- Keeps an aluminium handwheel on its shaft, by spreading the pull of one M6 cap screw over the wheel's hub.
- Datum: the hub's outer face, a flat circle 25.4 mm in diameter, 1.5 mm below the face of the wheel's rim.
- The hub's bore is 12 mm. A keyway 4 mm wide opens one side of it to 7.8 mm from the axis.
- The shaft ends 1.5 mm below the datum and must not be touched. Its M6 thread is 11 mm deep.
- The screw is 12 mm long under a 10 mm head, and needs at least 6 mm in the shaft.
- Crank torque passes through a key, so the screw's pull is the only load.
- Coolant and chips reach it. It comes off whenever the wheel is removed.
- Quantity: 1,500 a year.

The screw's 10 mm head would drop into the 12 mm bore, so something has to bridge it. This washer does so with a 22 mm outside diameter. It covers the keyway, still has about 3 mm of hub under it there, and ends 1.7 mm inside the hub's edge.

The hub is soft aluminium. The washer rests on about 260 mm² of it, so each kilonewton of screw pull presses it with 1,000 / 260 = 3.8 MPa.

At 3 mm thick it leaves 12 - 3 - 1.5 = 7.5 mm of screw in the shaft, more than the 6 mm asked. The 6.6 mm hole is the usual clearance for M6.

It is turned from free-cutting steel bar and blackened. The outer edge on the visible side has a 0.5 mm chamfer, so it is not sharp to the hand.

The model, in build123d:

```python
"""End washer."""

from build123d import *

CLEAR = {4: 4.5, 5: 5.5, 6: 6.6, 8: 8.5}
RELIEF_R = 0.75
END_WASHER_D = 22
END_WASHER_T = 3


def chamfered(points):
    """Corners (r, z) of a half section; a corner (r, z, c) is broken by c."""
    corners = []
    for k, (r, z, *c) in enumerate(points):
        if not c:
            corners.append((r, z))
            continue
        for other in points[k - 1], points[(k + 1) % len(points)]:
            step = (Vector(other[:2]) - Vector(r, z)).normalized() * c[0]
            corners.append((r + step.X, z + step.Y))
    return corners


def half_section(points, round_at=()):
    """round_at: radii of the grooves whose corners are rounded."""
    with BuildSketch(Plane.XZ) as section:
        Polygon(*chamfered(points), align=None)
        for r in round_at:
            fillet(section.vertices().filter_by_position(Axis.X, r - 0.01, r + 0.01), RELIEF_R)
    return section.sketch


def washer_section(outer, bore, thickness):
    return [(bore / 2, 0), (outer / 2, 0), (outer / 2, thickness, 0.5), (bore / 2, thickness)]


END_WASHER = washer_section(END_WASHER_D, CLEAR[6], END_WASHER_T)
section = END_WASHER

with BuildPart() as piece:
    revolve(half_section(section), Axis.Z)

result = piece.part
```
